Each end of our bottle conveyor has a chain wheel on an upright bearing tower. Design the block under the conveyor's floor that holds the tower, and at the driven end also the gearmotor and the stand. One design for both ends.

Datum: the wheel's axis and the floor's underside; x runs along the conveyor.

- Tower: a spigot of 59.95 mm, 49.5 long, goes down into the block; its 70 mm shoulder rests on top. It is set with retaining compound, and no screw holds it.
- Floor: 5 mm steel, open to 72 round the tower, with 9 mm holes at x ±30, y ±45.
- Gearmotor: hangs below, 104 square, with four M6 screws on an 80 square. It gives 70 N m, and 110 at starting.
- Stand: two upright cheeks, 12 thick, at y ±59 beside the motor, with M6 threads in their tops at x ±32.
- Load: at starting the chain pulls with 110 / 0.1215 = 905 N, 149 above the datum.

It gets wet daily. 120 a year.

Everything at this end hangs on one piece: tower, motor, stand and floor. A solid block of 6061, milled all over and bored for the tower, keeps their faces and holes true to one another.

It is 50 high. The spigot then ends 0.5 inside, so the motor seats on the block and not on the tower. The M8 threads from above and the M6 threads from below are each 20 deep and lie close together in plan; 10 mm of height stay between them.

The pull tips the block with 905 x 0.149 = 135 N m. The floor's screws are 60 apart that way, so each of the two that are pulled takes 135 / 0.06 / 2 = 1.1 kN, which is little for M8.

In plan it is 140 x 140. The width covers the cheeks' outer faces with 5 mm to spare. The cheeks' screws pass through from above, with their heads sunk 7 deep so that the floor lies flat. The idle end leaves those holes and the motor's unused.

The model, in CadQuery:

```python
"""Bearing block."""

import cadquery as cq

CLEAR = {6: 6.6}  # clearance holes, ISO 273
COUNTERBORE = {6: 11}  # DIN 974

BLOCK_H, BLOCK_HALF, BLOCK_ENDS, BLOCK_BOLTS = 50, 70, (-90, 50), (60, 90)
TOWER_SPIGOT = 60
GEARHEAD_BOLTS = 80
CHEEK_BOLTS = (64, 118)

part = (
    cq.Workplane("XY")
    .moveTo(sum(BLOCK_ENDS) / 2, 0)
    .rect(BLOCK_ENDS[1] - BLOCK_ENDS[0], 2 * BLOCK_HALF)
    .extrude(-BLOCK_H)
    .edges("|Z")
    .fillet(10)
)

part = part.cut(cq.Workplane("XY").circle(TOWER_SPIGOT / 2).extrude(-BLOCK_H))
part = part.rarray(*BLOCK_BOLTS, 2, 2).hole(8, 20)
part = part.cut(
    cq.Workplane("XY", origin=(0, 0, -BLOCK_H))
    .rarray(GEARHEAD_BOLTS, GEARHEAD_BOLTS, 2, 2)
    .circle(6 / 2)
    .extrude(20)
)
part = part.rarray(*CHEEK_BOLTS, 2, 2).cboreHole(CLEAR[6], COUNTERBORE[6], 7)

result = part
```
